- Cushion between a racing quadcopter's battery and its metal roof plate.
- Datum: middle of the battery's front edge; x aft, in mm.
- Battery: 48 long, 30 wide, 60 g, soft cells. A 1 mm rubber mat, 48 × 31, lies between it and this pad.
- The plate is flat, except for four screw heads, 5.7 across and 1.65 high, at x = 40.4 and 48.4, 15.7 either side of the middle.
- Two hand-tightened straps at x = 15.8 and 31.6 pull the battery down.
- Must stay on the plate when the battery is changed.
- 1,000 a year.

The cells must not feel the screw heads, and the pack should sit flat. Foam does both for almost no weight, so the pad is die-cut from 2 mm self-adhesive sheet and stays on the plate.

Two millimetres puts the mat 0.35 mm above the 1.65 mm heads. Tight straps can squeeze that out. The rubber then rests on the heads and still guards the cells, and thicker foam would only lift the battery.

The pad has the battery's outline, 48 × 30 mm, up to 36.5 mm from the front. There it narrows to 24 mm, which passes the screw heads with about 1 mm ahead of them and 0.85 mm beside them. One step is simpler than four notches, and it leaves no thin tongues of foam to tear. Both straps are centred where the pad is full width. Corners are rounded at 0.6 mm, so that they do not peel.

CAD program (FreeCAD, mm):

```python
"""Battery pad."""

import FreeCAD as App
import Part
from FreeCAD import Vector

BATTERY_L = 48
BATTERY_W = 30
PAD_T = 2
PAD_NECK_AT, PAD_NECK_W = 36.5, 24  # the pad clears the rear screw heads
PAD_EDGE = [(0, BATTERY_W / 2), (PAD_NECK_AT, BATTERY_W / 2), (PAD_NECK_AT, PAD_NECK_W / 2), (BATTERY_L, PAD_NECK_W / 2)]
PAD_OUTLINE, PAD_R = [(x, -y) for x, y in PAD_EDGE] + PAD_EDGE[::-1], 0.6

outline = Part.makePolygon([Vector(x, y, 0) for x, y in PAD_OUTLINE + PAD_OUTLINE[:1]])
part = Part.Face(outline).extrude(Vector(0, 0, PAD_T))
corners = [e for e in part.Edges if abs(e.CenterOfMass.z - PAD_T / 2) < 1e-6]

result = part.makeFillet(PAD_R, corners)
Part.show(result)
```
